One finger pulls this part to strip a pipette's tips. Heights are square to the sloping instep's outer face, lengths forward from the recess floor behind the finger.

- Stroke: 9 mm, ending at the recess floor. Recess: 24.6 mm wide, 40 mm high.
- Finger: up to 45 N at height 24 mm.
- Guide: a greased channel 2 mm high and at least 22 mm wide under the 2 mm instep wall, with lower ribs, 19.2 mm apart, from length 0.5 to 58.5 mm.
- The wall's opening, 20.4 mm wide and ending at length 27.7 mm, must stay covered on the finger's side.
- Output: two cranks, 7.5 to 9.5 mm toward the cover. Their 5 mm round tips rest at lengths 14.9 and 69.9 mm and move between 6.5 and 8.7 mm below the instep.
- Return spring: 4 mm inside, 21 mm long at rest, seated at length 20.5, 7.5 mm below the instep, 5.5 mm toward the window.
- Beyond length 65 mm only 5 to 10.7 mm toward the cover is free.
- Quantity: 2,000 a year.

The finger pulls about 31.5 mm above the cranks and spring that resist it, so the part wants to tip. I give it a slide 53 mm long and 1.6 mm thick, of which 49 mm lies over the ribs at rest. The 1,418 N mm from 45 N (45 x 31.5) then becomes a pair of forces of about 27 N (1,418 / 53), as the rear end presses down on the ribs and the front end up against the instep wall. The slide is 21.2 mm wide and covers the wall's opening in front of the finger pad throughout the stroke.

The finger pad stands 39 mm above the instep and starts 9 mm from the recess floor, which stops it. It is cored out from behind to 1.8 mm walls, as a solid pad nearly 10 mm deep would sink and warp in the mould.

A web under the slide has a 5.2 mm notch for each crank tip. The front crank lies where the full width is blocked, so a narrow runner on the cover side carries the web on to it.

A 3.7 mm peg, 11.4 mm long, keeps the spring straight and stops 0.6 mm short of its seat at full stroke.

Moulded acetal combines all this and slides well. The flange that fills the wall's opening reaches down to 2.6 mm below the instep, so that it runs into the slide, whose top lies at 2.2 mm. If it ended at 2.1 mm, just under the wall, a slot only 0.1 to 0.3 mm high would part the two between lengths 23.5 and 27.5 mm, and mould steel that thin would break.

The part in CadQuery (millimetres):

```python
"""Ejector trigger. Drawn in s, n, z.

s runs up, with the instep's outer face at 16.5; n runs forward, with the recess floor at 35.5.
z runs from the middle toward the window, so the cover's side is negative.
"""

from math import radians, sin
import cadquery as cq

WALL = 2
DRAFT = 1
FINE_DRAFT = 0.6
HALF = 14.5
INSTEP_S = 16.5
PAD_S, PAD_N, PAD_HALF, PAD_WALL, FLANGE_N = 55.5, (44.5, 54.3), 10, 1.8, 63
SLIDE_S, SLIDE_N, SLIDE_HALF = (12.7, 14.3), (45, 98), 10.6
WEB_S, WEB_Z, NOTCH_S, RUNNER_N, RUNNER_Z = 0.5, (-9.5, -7.7), 7.2, 112, -5.2
CRANKS_N = (48, 103)
CRANK_LONG = 11.3
CRANK_LEAN = 12
CRANK_TIP = 5
EJECT_SPRING_S, EJECT_SPRING_Z, EJECT_SPRING_N, SPRING_GUIDE_L = 9, 5.5, (56, 77), 11.4


def prism(points, z0, z1):
    """A polygon drawn at z0 and extruded to z1."""
    return cq.Workplane("XY", origin=(0, 0, z0)).polyline(points).close().extrude(z1 - z0)


def bar(x0, x1, y0, y1, z0, z1, draft=0):
    """A rectangle drawn at z0 and extruded to z1; it narrows on the way by the draft."""
    return (
        cq.Workplane("XY", origin=((x0 + x1) / 2, (y0 + y1) / 2, z0))
        .rect(x1 - x0, y1 - y0)
        .extrude(z1 - z0, taper=draft)
    )


def two_way(x0, x1, y0, y1, z):
    """A bar that reaches z to both sides, drafted from the middle."""
    return (
        cq.Workplane("XY", origin=((x0 + x1) / 2, (y0 + y1) / 2, 0))
        .rect(x1 - x0, y1 - y0)
        .extrude(z, both=True, taper=FINE_DRAFT)
    )


def pad_prism(s0, s1, inset, rear):
    """The finger pad's D, a half ellipse with straight sides to the rear, drawn in n and z and extruded along s."""
    reach, width = 5.5 - inset, PAD_HALF - inset - 0.05
    end = width + 0.05 + 0.1 * bool(inset)
    middle = PAD_N[1] - inset - reach
    return (
        cq.Workplane("YZ", origin=(s0, 0, 0))
        .moveTo(rear, -end)
        .lineTo(middle, -width)
        .ellipseArc(reach, width, -90, 90, sense=1)
        .lineTo(rear, end)
        .close()
        .extrude(s1 - s0)
    )


def pad_hollow():
    """Cores the finger pad out from behind."""
    rear = PAD_N[0] - 15
    core = prism(
        [
            (INSTEP_S + 0.1, rear),
            (PAD_S - PAD_WALL, rear),
            (PAD_S - PAD_WALL - 0.3, PAD_N[1]),
            (INSTEP_S + 0.4, PAD_N[1]),
        ],
        -PAD_HALF,
        PAD_HALF,
    )
    return pad_prism(INSTEP_S, PAD_S, PAD_WALL, rear).intersect(core)


def ejector_web():
    """Stiffens the slide, and has a notch for the tip of each crank."""
    top, notch = SLIDE_S[0] + 0.5, CRANK_TIP + 0.2
    rear, front = (n + CRANK_LONG * sin(radians(CRANK_LEAN)) for n in CRANKS_N)
    web = prism(
        [
            (top, SLIDE_N[0] + 0.2),
            (NOTCH_S, SLIDE_N[0] + 0.8),
            (NOTCH_S, rear + notch / 2),
            (WEB_S, rear + 13),
            (WEB_S, EJECT_SPRING_N[1] + 7),
            (NOTCH_S, front - notch / 2),
            (NOTCH_S, RUNNER_N - 2),
            (top, RUNNER_N - 0.2),
        ],
        *WEB_Z,
    )
    for n in (rear, front):
        web = web.cut(bar(WEB_S, top, n - notch / 2, n + notch / 2, 0, -HALF))
    return web.cut(
        bar(
            EJECT_SPRING_S - 3.7, top,
            EJECT_SPRING_N[1] - SPRING_GUIDE_L - 1.5, EJECT_SPRING_N[1] + 3.1,
            0, -HALF,
        )
    )


rear, flange = PAD_N[0], INSTEP_S - WALL

pad = pad_prism(flange + 1, PAD_S + 1, 0, rear - 1).intersect(
    two_way(flange, PAD_S, rear, PAD_N[1] + 1, PAD_HALF + 1)
)
# runs down into the slide, as a mould can't form a thin slot between them
pad_flange = two_way(flange - 0.6, INSTEP_S + 0.1, rear, FLANGE_N + 1, PAD_HALF).intersect(
    cq.Workplane("YZ", origin=(0, FLANGE_N - 26, 0)).circle(26).extrude(30)
)
spring_guide = (
    cq.Workplane("XZ", origin=(EJECT_SPRING_S, EJECT_SPRING_N[1], EJECT_SPRING_Z))
    .circle(3.7 / 2)
    .extrude(SPRING_GUIDE_L, taper=DRAFT)
)

result = (
    pad.union(pad_flange)
    .cut(pad_hollow())
    .union(two_way(*SLIDE_S, *SLIDE_N, SLIDE_HALF))
    .union(two_way(SLIDE_S[0] + 0.5, flange + 0.5, SLIDE_N[0], FLANGE_N - 4, PAD_HALF))
    # runner that carries the slide on past the front crank's tip, on the cover side
    .union(bar(SLIDE_S[0] + 0.05, SLIDE_S[1] - 0.05, SLIDE_N[1] - 1, RUNNER_N, RUNNER_Z, -SLIDE_HALF, FINE_DRAFT))
    .union(ejector_web())
    .union(
        bar(
            EJECT_SPRING_S - 2.6, SLIDE_S[0] + 0.5,
            EJECT_SPRING_N[1], EJECT_SPRING_N[1] + 2,
            EJECT_SPRING_Z - 2.8, EJECT_SPRING_Z + 2.8,
        )
    )
    .union(spring_guide)
)
```
